Cooling air enters a generator's canopy through a louvre of fifteen equal blades, one above the other. Rain has to stay out.
- Datum: the lower front edge of a blade, on the rear face of the louvre's front panel; y up, z inward.
- The blades repeat every 50 mm in height.
- At both ends they are welded to upright cheeks, whose faces are 634 apart.
- Depth: a rodent screen lies at z 55.
- Nobody may see straight in at eye level, and drops must fall off at the front.
- The narrowest gap between two blades should be at least 25 mm, since the louvre has to pass most of 1.6 m³/s.
- Load: wind and the blade's own weight.
- Outdoors for the life of the set.
- 4,500 a year.

Fifteen blades to a set make this the most repeated sheet part of the louvre, so it gets a single fold. It is laser-cut from 1.5 mm DC01, 634 mm long to fit between the cheeks. Bare DC01 would rust outdoors, so the louvre is painted all over once it is welded.

From a 13 mm upright lip at the front, the blade rises inward at 45° for 48 mm. Water that lands on the slope runs forward and drips off the lip. The lip also stiffens the long front edge.

The blade is 61 mm high in all. At a pitch of 50 it overlaps the next one by 11 mm, which closes the level line of sight. It reaches 49 mm inward and so stays 6 mm clear of the screen.

The narrowest place is between one blade's slope and the lip above it: (50 − 1.5 − 13) / √2 = 25 mm, just what is asked. A higher lip at the same pitch would narrow it, and a blade more than 11 mm lower would open the view.

The part in CadQuery (millimetres):

```python
"""Louvre blade. A drip lip, then up and inward at 45 degrees."""

import math
import cadquery as cq

BLADE_L, BLADE_T, BLADE_LIP, BLADE_D = 634, 1.5, 13, 48

# The inside bend radius is the sheet thickness, the outside radius twice that.
setback = 2 * BLADE_T * math.tan(math.radians(45) / 2)
c = math.cos(math.radians(45))

result = (
    cq.Workplane("YZ")
    .moveTo(0, 0)
    .lineTo(BLADE_LIP - setback, 0)
    .tangentArcPoint((BLADE_LIP + setback * c, setback * c), relative=False)
    .lineTo(BLADE_LIP + BLADE_D, BLADE_D)
    .line(-BLADE_T * c, BLADE_T * c)
    .lineTo(BLADE_LIP + (setback - BLADE_T) * c, (setback + BLADE_T) * c)
    .tangentArcPoint((BLADE_LIP - setback, BLADE_T), relative=False)
    .lineTo(0, BLADE_T)
    .close()
    .extrude(BLADE_L / 2, both=True)
)
```
